Houses the terminals between a loader and its grinder. Datum: side face of a slotted column, at the box's mid-height; x away from the column, depth forward from the box's back.

- Column: two M8 slot nuts at depth 64.5, heights ±75. Cables come out of it at depth 42, height 0, through a 16 mm bush.
- Behind: a wire-mesh guard, its frame 3 mm from the back. One mesh cell, 40 mm clear, is centred at x = 31, height -38. The grinder's cable leaves there through an M20 gland.
- Beside: a mesh panel, whose frame begins at x = 165.
- Inside: a terminal strip 40 mm wide, two M4 screws 100 mm apart, and an earth stud.
- Front: a removable lid, lapping over top and bottom, with one M4 screw in each.
- Coolant mist.
- 120 a year.

The column and the two mesh panels leave a pocket open to the front, so the box opens that way: a tray of 2 mm DC01 with four sides folded forward. It is 160 mm wide, which keeps it 5 mm short of the side panel's frame, 208 mm high and 78 mm deep.

The side at the column does the carrying. It has two 9 mm holes for the M8 screws and a 16 mm hole between them for the cable bush, so cables pass from column to box without showing. The back has a 20.5 mm hole at x = 31, height -38, in the middle of the mesh cell.

All four sides end 2 mm behind the lid's inner face, which lies at depth 80. This clears the bends of the lid and leaves room for a gasket. Terminal strip and lid need threads that the thin sheet can't hold, so their four holes are 5.4 mm, for clinch nuts. The strip sits right of the middle, at x = 100, which leaves the gland side free for bending the cable.

Folding alone wouldn't keep the coolant mist out: it leaves the corners 0.4 mm open, with a hole about 2 mm wide where each meets the back. So the four corners are welded shut, and ground flush because the column and the lid lie against them. The model shows the sheet as folded, without the welds.

A lid on bare edges would let the mist in too. Asked of the lid's designer is a gasket of 3 mm closed-cell foam, 10 mm wide and 160 x 207 mm outside, glued inside the lid. All four edges press into it by 1 mm, a third of its thickness.

The model, in CadQuery:

```python
"""Junction box. The origin is the middle of the back's outer face, 80 mm from the column; x points away from the column, y up and z forward."""

import cadquery as cq

SIDES = (-1, 1)
CLEAR = {3: 3.4, 4: 4.5, 5: 5.5, 6: 6.6, 8: 9, 10: 11}
CLINCH_HOLE = {4: 5.4, 6: 8.7}
GROMMET_D = 16
MAINS_GLAND_D = 20
COLUMN_Y = 125
SLOT_OFF = 22.5
BOX_W = 160
BOX_H = 208
BOX_D = 80  # to the lid's inner face
BOX_T = 2
BOX_BACK = 167
BOX_SCREWS = 150
STRIP_AT = 20
STRIP_HOLES = 100
LID_SCREW_IN = 10
LID_GAP = 2  # clears the lid's bends, and squeezes its 3 mm gasket by 1
BOX_GLAND_AT = (-49, -38)


def channel(width, height, depth, along):
    """A sheet with two opposite sides bent up; the bends run along the given axis and the inside radius is BOX_T."""
    inner_w = width - (2 * BOX_T if along == "Y" else 0)
    inner_h = height - (2 * BOX_T if along == "X" else 0)
    bends = f"|{along} and <Z"
    inside = (
        cq.Workplane("XY", origin=(0, 0, BOX_T))
        .box(inner_w, inner_h, depth - BOX_T, centered=(True, True, False))
        .edges(bends)
        .fillet(BOX_T)
    )
    return (
        cq.Workplane("XY")
        .box(width, height, depth, centered=(True, True, False))
        .edges(bends)
        .fillet(2 * BOX_T)
        .cut(inside)
    )


BOX_BOLT_Z = BOX_BACK - (COLUMN_Y - SLOT_OFF)

bend = 2 * BOX_T
rim = BOX_D - LID_GAP
ears = BOX_T - 0.3
back_w = BOX_W - 2 * bend
back_h = BOX_H - 2 * bend

box = channel(BOX_W, back_h, rim, "Y").union(channel(back_w, BOX_H, rim, "X"))

# the corners are welded shut and ground flush after folding
walls = cq.Workplane("XY", origin=(0, 0, bend))
box = box.union(
    walls.pushPoints([(s * (BOX_W - BOX_T) / 2, 0) for s in SIDES])
    .rect(BOX_T, back_h + 2 * ears)
    .extrude(rim - bend)
).union(
    walls.pushPoints([(0, s * (BOX_H - BOX_T) / 2) for s in SIDES])
    .rect(back_w + 2 * ears, BOX_T)
    .extrude(rim - bend)
)

column_side = cq.Workplane("YZ", origin=(-BOX_W / 2, 0, 0))
top_side = cq.Workplane("XZ", origin=(0, BOX_H / 2, 0))
back = cq.Workplane("XY")

box = (
    box.copyWorkplane(column_side)
    .pushPoints([(s * BOX_SCREWS / 2, BOX_BOLT_Z) for s in SIDES])
    .circle(CLEAR[8] / 2)
    .cutBlind(BOX_T)
    .copyWorkplane(column_side)
    .pushPoints([(0, BOX_BACK - COLUMN_Y)])
    .circle(GROMMET_D / 2)
    .cutBlind(BOX_T)
    .copyWorkplane(top_side)
    .pushPoints([(0, BOX_D - LID_SCREW_IN)])
    .circle(CLINCH_HOLE[4] / 2)
    .cutBlind(BOX_H)
    .copyWorkplane(back)
    .pushPoints([BOX_GLAND_AT])
    .circle((MAINS_GLAND_D + 0.5) / 2)
    .cutBlind(BOX_T)
    .copyWorkplane(back)
    .pushPoints([(STRIP_AT, s * STRIP_HOLES / 2) for s in SIDES])
    .circle(CLINCH_HOLE[4] / 2)
    .cutBlind(BOX_T)
)

result = box
```
